A 10 kg sewer robot is lowered into a manhole on two ropes, and each hooks into one of these, one on either side. It bears on the upright side of the robot's lid, a flat band only 6.5 mm high, from 101.5 to 108 mm above the floor; above that the lid slopes inward, and at 115 it has drawn back by 10 mm. Below, the body's side runs on flush with the band; a gear cover set into it ends at 98.5 and must stay removable. The rope's snap hook is up to 10 mm thick. Allow for an upward pull of 300 N, three times the robot's weight on one rope, and for years in waste water. We build 400 a year.

The outline is flat and the part lives wet, so I laser cut it from 5 mm 304 sheet and then countersink two holes. No bend is needed: the lid slopes away behind the eye and leaves the hook its room.

A 13 mm hole passes the 10 mm hook. Its centre is at 121, well above the lid's flat band. The plate is 24 wide with 10 mm upper corners, and 3.5 mm of metal remains over the hole. Taken as a beam held at both ends, that bridge sees 300 x 13 / 8 = 490 N mm, or about 48 MPa, far below the yield of 304.

Two M3 screws, 13 mm apart at height 104.8, sit in the middle of the flat band and share the pull at 150 N each. Countersunk heads leave nothing to catch. The lower edge is at 99.5, so the gear cover comes off with the eye in place.

The model, in FreeCAD:

```python
"""Lifting eye, drawn lying flat: y is the height above the floor, and the face at z = 0 bears on the lid."""

import FreeCAD as App
import Part
from FreeCAD import Vector

CLEAR = {1.6: 1.8, 2: 2.4, 2.5: 2.9, 3: 3.4, 4: 4.5, 5: 5.5, 6: 6.6}
SUNK_HEAD = 2.24  # ISO 10642: head diameter over thread diameter
EYE_W = 24
EYE_T = 5
EYE_Z = (99.5, 131)
EYE_R = 10
EYE_HOLE = (13, 121)
EYE_SCREWS = [(-6.5, 104.8), (6.5, 104.8)]


def countersunk(d, depth):
    """A hole's shape, with its mouth at z = 0."""
    mouth = SUNK_HEAD * d / 2
    clear = CLEAR[d] / 2
    sink = mouth - clear
    shank = Part.makeCylinder(clear, depth, Vector(0, 0, -depth))
    head = Part.makeCone(clear, mouth, sink, Vector(0, 0, -sink))
    return shank.fuse(head)


def upright_edges(shape, y):
    """The edges along z at the height y above the floor."""
    return [e for e in shape.Edges
            if abs(e.CenterOfMass.z - EYE_T / 2) < 0.01 and abs(e.CenterOfMass.y - y) < 0.01]


eye = Part.makeBox(EYE_W, EYE_Z[1] - EYE_Z[0], EYE_T, Vector(-EYE_W / 2, EYE_Z[0], 0))
eye = eye.makeFillet(EYE_R, upright_edges(eye, EYE_Z[1]))
eye = eye.makeFillet(3, upright_edges(eye, EYE_Z[0]))
eye = eye.cut(Part.makeCylinder(EYE_HOLE[0] / 2, EYE_T, Vector(0, EYE_HOLE[1], 0)))

screw_hole = countersunk(3, EYE_T)
for x, y in EYE_SCREWS:
    eye = eye.cut(screw_hole.translated(Vector(x, y, EYE_T)))

result = eye
Part.show(result)
```
